On the inlet side of a blower wheel, this part closes the air passages and lets air into the middle, while as little as possible leaks back from the rim. It is carried only by six evenly spaced vanes, which lean back from the rotation (counter-clockwise seen from the inlet) and stand on a 120 mm disc: each is an arc of 42 mm radius about a point 26 mm from the axis, with four tabs of 3 x 0.8 mm at 26.4, 39.1, 49.7 and 57.6 mm from the axis, crushed over in front. Measured forward from the vanes' edges, a fixed inlet lip of 40 mm bore and 41.6 mm outside diameter ends at 1 mm and the shell's floor is at 3.8 mm; everything turning must keep 1 mm from both at 25,300 rpm, and two wheels per blower make 400,000 a year.

Leakage back into the inlet costs vacuum, and a plain hole would leave it a short, straight way. So the eye has a neck that stands 2 mm forward of the disc and surrounds the fixed lip. Air leaking back must go over the neck's edge and turn down between neck and lip.

The eye is 43.6 mm across, which leaves 1 mm round the 41.6 mm lip. The neck ends 1 mm short of the shell's floor, and the lip dips 1.8 mm into it. The neck is drawn up from the sheet in the stamping die and thins to 0.4 mm.

The rest is 0.8 mm sheet of 5052-H32 aluminium, 120 mm across to match the disc behind. At a rim speed of 159 m/s a plain disc sees about 0.83 x 2,700 x 159² = 57 MPa. Light metal keeps that low, but the slots raise it, so the wheel needs an overspeed test. The 24 slots have 0.1 mm of play on the tabs, which locate the disc.

The model, in build123d:

```python
"""Impeller front disc."""

from build123d import *

SHEET = 0.8  # thickness of discs, vanes and the fixed lip
EYE = 40
EYE_NECK, EYE_GAP = 2, 1  # the neck runs this near to both lip and floor
IMPELLER_EYE = EYE + 2 * (SHEET + EYE_GAP)
TAB, TAB_PLAY = 3, 0.1
IMPELLER = dict(count=6, rim=60, centre=26, radius=42, start=28, span=91, high=7, tabs=(0.1, 0.41, 0.69, 0.94))
UP = (Align.CENTER, Align.CENTER, Align.MIN)


def ring(bore, outside, high):
    with BuildPart() as body:
        Cylinder(outside / 2, high, align=UP)
        Hole(bore / 2)
    return body.part


def tab_places(vane):
    """Where a vane's tabs stand, about the centre of its arc."""
    return [Rot(Z=180 - vane["start"] - f * vane["span"]) * Pos(vane["radius"], 0) for f in vane["tabs"]]


def vane_places(vane):
    return PolarLocations(vane["centre"], vane["count"]).local_locations


def slot_places(vane):
    return [place * tab for place in vane_places(vane) for tab in tab_places(vane)]


def slotted_disc(bore, vane):
    with BuildPart() as disc:
        with BuildSketch():
            Circle(vane["rim"])
            Circle(bore / 2, mode=Mode.SUBTRACT)
            with Locations(*slot_places(vane)):
                Rectangle(SHEET + TAB_PLAY, TAB + TAB_PLAY, mode=Mode.SUBTRACT)
        extrude(amount=SHEET)
    return disc.part


with BuildPart() as disc:
    add(slotted_disc(IMPELLER_EYE, IMPELLER))
    add(ring(IMPELLER_EYE, IMPELLER_EYE + SHEET, SHEET + EYE_NECK))

result = disc.part
```
